- Stiffens the 1.6 mm circuit board behind a keypad's keys, so that a hard push does not bend or crack it.
- Datum: the middle of the board, which is 55 x 72.5 mm with tabs at the screws.
- Twelve keys press on the board at 17.5 mm pitch, three across and four down. Any one may get 100 N.
- The only supports are four M3 screw points at (±30.5, ±15).
- A pin header, 2.5 x 17.8 mm, stands out of the board's rear at one side, centred 30.5 mm from the middle at y = 0.
- Another board lies 11.7 mm behind this one.
- An insulating film already separates the two parts.
- Dry side of an outdoor housing, -30 to +65 °C; 20,000 a year.

A flat plate is enough if it is stiff, so I use galvanised steel DX51D, 1.5 mm thick, over the whole key field. It takes little of the 11.7 mm behind.

A push on the middle column puts 50 N on each side, 30.5 mm from the centre line, or 1,525 N·mm. Across the full 72.5 mm width the section modulus is 27 mm³, which gives a mean of 56 MPa. The stress is higher right under the key, most of all in the top and bottom rows outside the screws, so that case is to be tested.

Tabs widen the plate to 71 mm to reach the screws, with 3.5 mm holes. Between them a 19.5 mm notch clears the header. Both sides are notched, so the plate fits either way round.

It is pierced and blanked in one compound die and tumbled.

The model, in CadQuery:

```python
"""Key backer."""

import cadquery as cq

FRAME_W = 55
FRAME_H = 72.5
LUG_X, LUG_Y = 30.5, 15
LUGS = [(x, y) for x in (-LUG_X, LUG_X) for y in (-LUG_Y, LUG_Y)]
BACKER_T = 1.5
TAB_W = 10.5
TAB_X = 35.5
thickness = BACKER_T
notched = True
hole = 3.5

plate = (
    cq.Workplane("XY")
    .rect(FRAME_W, FRAME_H)
    .extrude(thickness)
    .union(cq.Workplane("XY").rect(2 * TAB_X, 2 * LUG_Y + TAB_W).extrude(thickness))
)
if notched:
    plate = plate.cut(
        cq.Workplane("XY")
        .rarray(2 * TAB_X, 1, 2, 1)
        .rect(2 * TAB_X - FRAME_W, 2 * LUG_Y - TAB_W)
        .extrude(thickness)
    )

result = (
    plate.edges("|Z")
    .fillet(1.5)
    .faces(">Z")
    .workplane(origin=(0, 0, 0))
    .pushPoints(LUGS)
    .hole(hole)
)
```
